- The part of a door lock that the key turns. It passes through the lock's housing and drives a cam behind the door of an IP65 box.
- Datum: lock axis and the door's front face; + is outward.
- Key: steel, double-bit, DIN 43668 size 3. It needs a 3 mm pin within a 9.5 mm round, and two opposite 3 mm slots.
- Housing: well 17.5 mm wide at its rim (+5) and 17.2 mm at its floor (-3). Behind it a bore tapers from 10.3 to 10.0 mm, ending at -21.3. An O-ring, 10 x 1.5 mm, sits in a 12.5 mm recess from -3 to -5.
- Cam: 4 mm thick, front face at -21.5, with a 7.2 mm square hole. An M4 x 10 screw with a 1 mm washer holds it.
- Motion: 90 degrees, by hand. The compressed door seal pulls the cam, and so this part, backward.
- No water may pass through.
- 2,000 a year.

One piece has to offer a key profile at the front, a sealed spindle in the middle and a square at the back. Die-cast zinc forms all three in one shot and stands up to a steel key better than plastic would.

- **Key end.** Two crescents, 14.5 mm across outside, surround the 3 mm pin and leave the slots for the bits. They end 0.5 mm below the housing's rim. Slots and round measure 3 and 9.5 mm at the floor once painted, and the draft opens them to 3.4 and 9.9 mm at the front. With the key's sizes at the front instead, the draft would narrow them to 2.6 and 9.1 mm at the floor, 0.4 mm short of what the key needs, and it could jam before it is home. The paint is 0.08 mm thick, so slots and round are cast 0.16 mm wider than that, and the pin 0.16 mm thinner: 2.84 mm at its root, which paint brings to 3 mm.
- **Disc.** It is 16.5 mm across and 1.5 mm thick. It lands on the well's floor and takes the backward pull of the door seal.
- **Spindle.** It tapers from 10 to 9.7 mm, alongside the housing's bore, so the play stays 0.3 mm over the whole length. The O-ring is squeezed from 1.5 to about 1.25 mm.
- **Square.** At 7 mm wide and 3.8 mm long it ends 0.2 mm inside the 4 mm cam, so the screw clamps the cam and not the square's end.

The screw's hole is cored, drilled and tapped M4 for 11 mm; the screw enters 8.8 mm. The hole is blind, so water can't follow it. Only the key end is painted. From the disc's back on the casting is masked, since paint would cut the spindle's play from 0.3 to 0.14 mm.

The part in build123d (millimetres):

```python
"""Lock insert. The key's barrel goes over the pin, and its bits into the slots between the two crescents."""

from build123d import *

CUT, CENTRE, DRAFT = Mode.SUBTRACT, [(0, 0)], 1
SHEET = 1.5
COAT = 0.08  # paint, on the key end only
FRONT = 20
SPINDLE = 10
SQUARE = 7
LOCK_TOP = 5
KEY_WELL = 17.5
KEY_FLOOR = -3
KEY_PIN, KEY_BORE, KEY_SLOT, KEY_RIM = 3, 9.5, 3, 14.5  # DIN 43668 double bit, size 3; at the floor, once painted
KEY_FLARE = 0.42  # by which 2 degrees of draft open bore and slots over their depth of 6
LOCK_CAM = 4
CAM_Z = -FRONT - SHEET
INSERT_END = CAM_Z - LOCK_CAM + 0.2
INSERT_DRILLED = 15
INSERT_TAPPED = 11


def extruded(sketch, z0, z1, mode=Mode.ADD, draft=DRAFT, plane=Plane.XY):
    """Extrudes the sketch from z0 to z1, narrowing by the draft."""
    way = (0, 0, abs(z1 - z0))
    prisms = [Solid.extrude_taper(f, way, draft) if draft else Solid.extrude(f, way) for f in sketch.faces()]
    add([plane.offset(z0) * (p if z1 > z0 else p.mirror(Plane.XY)) for p in prisms], mode=mode)


def pad(w, h, z0, z1, at=CENTRE, r=0, mode=Mode.ADD, draft=DRAFT, plane=Plane.XY):
    with BuildSketch(mode=Mode.PRIVATE) as sketch, Locations(*at):
        RectangleRounded(w, h, r) if r else Rectangle(w, h)
    extruded(sketch, z0, z1, mode, draft, plane)


def boss(d, z0, z1, at=CENTRE, mode=Mode.ADD, draft=DRAFT, plane=Plane.XY):
    with BuildSketch(mode=Mode.PRIVATE) as sketch, Locations(*at):
        Circle(d / 2)
    extruded(sketch, z0, z1, mode, draft, plane)


def hole(d, z0, z1, at=CENTRE, plane=Plane.XY):
    boss(d, z0, z1, at, CUT, 0, plane)


floor, top = KEY_FLOOR + 1.5, LOCK_TOP - 0.5
with BuildPart() as p:
    boss(KEY_RIM, floor, top)
    boss(KEY_BORE + 2 * COAT + KEY_FLARE, top, floor, mode=CUT, draft=2)
    pad(KEY_SLOT + 2 * COAT + KEY_FLARE, KEY_WELL, top, floor, mode=CUT, draft=2)
    boss(KEY_PIN - 2 * COAT, floor, top, draft=2)
    boss(KEY_WELL - 1, KEY_FLOOR, floor)
    boss(SPINDLE, KEY_FLOOR, CAM_Z, draft=0.5)
    pad(SQUARE, SQUARE, CAM_Z, INSERT_END, r=1)
    boss(3, INSERT_END, KEY_FLOOR - 2, mode=CUT)
    hole(3.3, INSERT_END, INSERT_END + INSERT_DRILLED)
    hole(4, INSERT_END, INSERT_END + INSERT_TAPPED)  # M4

result = p.part
```
